- A plate for each end of a servo motor's rotor. It keeps the magnets from creeping out endways, and holds the screws that balance the rotor.
- It sits on the shaft's seat, 44.09 mm across (0/−0.011), and must stay tight and true up to 4,000 rpm.
- The magnets' end faces lie from 42 to 50 mm off the axis. Their field must not be short-circuited.
- Balance screws are M6 × 8 set screws. The core has eight holes for their ends, 11 mm across, at 33 mm radius and every 45°.
- Room: the stator's bore is 101.6 mm, and a fixed bearing sleeve stands 5 mm from the core's end.
- Quantity: 12,000 a year.

Steel across the magnets' ends would carry their field from pole to pole, so the plate is non-magnetic stainless 304. A flat disc of this kind is blanked from strip. Its bore is then turned true to the rim, so that the plate adds little unbalance of its own.

At 96 mm across, it covers the magnets up to 48 mm radius and stays 2.8 mm off the stator's bore. It is 3 mm thick. That gives an M6 screw three full threads and leaves 2 mm to the bearing sleeve.

The bore is 44.03 mm, H7. On the ground seat it is 0.024 to 0.06 mm tight when cold, so the plate goes on hot and grips without screws. But stainless 304 grows more than the steel shaft: with both at 100 °C the fit is about 0.019 mm looser, which leaves the loosest pair only 0.005 mm. So the plate is also bonded to the core, and that bond must not be left out. A 0.5 mm chamfer starts it on the shaft.

Eight tapped holes match those in the core. An 8 mm screw set flush reaches 5 mm into the core's free hole, and the balancer can choose among eight angles.

CAD program (CadQuery, mm):

```python
"""Rotor end plate."""

import cadquery as cq

LEAD_IN = 0.5
CORE_BORE = 44
CORE_SHRINK = 0.09
END_PLATE_D, END_PLATE_T, END_PLATE_SHRINK = 96, 3, 0.06
POLES = 8
LIGHTENING_PCD = 66
WEIGHT_D = 6
END_PLATE_BORE = CORE_BORE + CORE_SHRINK - END_PLATE_SHRINK

bore = END_PLATE_BORE / 2
plate = (
    cq.Workplane("XZ")
    .polyline([
        (bore + LEAD_IN, 0),
        (END_PLATE_D / 2, 0),
        (END_PLATE_D / 2, END_PLATE_T),
        (bore, END_PLATE_T),
        (bore, LEAD_IN),
    ])
    .close()
    .revolve(360, (0, 0, 0), (0, 1, 0))
)

# tapped for balance screws
holes = (
    cq.Workplane("XY")
    .polarArray(LIGHTENING_PCD / 2, 0, 360, POLES)
    .circle(WEIGHT_D / 2)
    .extrude(END_PLATE_T)
)

result = plate.cut(holes)
```
